Please design the piece that carries the two left-hand feet of a chest freezer. It lies on the cabinet's thin bottom sheet, with rigid foam poured over it that starts to crush at about 0.15 MPa.

Take the middle of the cabinet's depth as datum, front negative. The cabinet's flanges offer 4.5 mm clear holes at -254.5 and +254.5 mm. The feet have M8 studs and stand on the same line at -190 and +230 mm; the bottom sheet has a 16 mm opening at each. The side wall is 51 mm from that line, and the front and back walls are at -274 and +273 mm.

On an uneven floor one foot may push up with 720 N. The underside sees damp garage air. Nobody can reach the top after foaming. We need 100,000 a year.

The foot's push has to be spread before it reaches the foam. A 2 mm galvanised steel plate, 70 mm wide, shares it over roughly 85 mm of length at the rear foot, the one nearest an end: 720 / (70 × 85) is about 0.12 MPa, under the 0.15 MPa at which the foam crushes.

The plate is 529 mm long, so it runs 10 mm past each flange screw and still clears both walls. Two millimetres is too little for an M8 thread, so 11 mm holes take steel rivet nuts, whose flanges sit in the bottom sheet's 16 mm openings. At the ends, 3.3 mm pilot holes let 4.2 mm tapping screws cut their own thread from below, which suits a top that can't be reached.

It stays flat. At this volume a compound die pierces and blanks it in one stroke, and the zinc on the coil protects it from damp.

CAD program (OpenSCAD, mm):

```openscad
// Foot rail.

$fn = 96;

CAB_D = 549;
FOOT_YS = [-190, 230];
RIVET_NUT_D = 11;
RAIL_W = 70;
RAIL_T = 2;
SILL_Y = CAB_D / 2 - 20;
PILOT = 3.3;
CORNER_R = 2;

module rail() {
    linear_extrude(RAIL_T)
        difference() {
            offset(r = CORNER_R)
                square([RAIL_W - 2 * CORNER_R, 2 * SILL_Y + 20 - 2 * CORNER_R], center = true);

            for (y = [-SILL_Y, SILL_Y])
                translate([0, y])
                    circle(d = PILOT);

            for (y = FOOT_YS)
                translate([0, y])
                    circle(d = RIVET_NUT_D);
        }
}

rail();
```
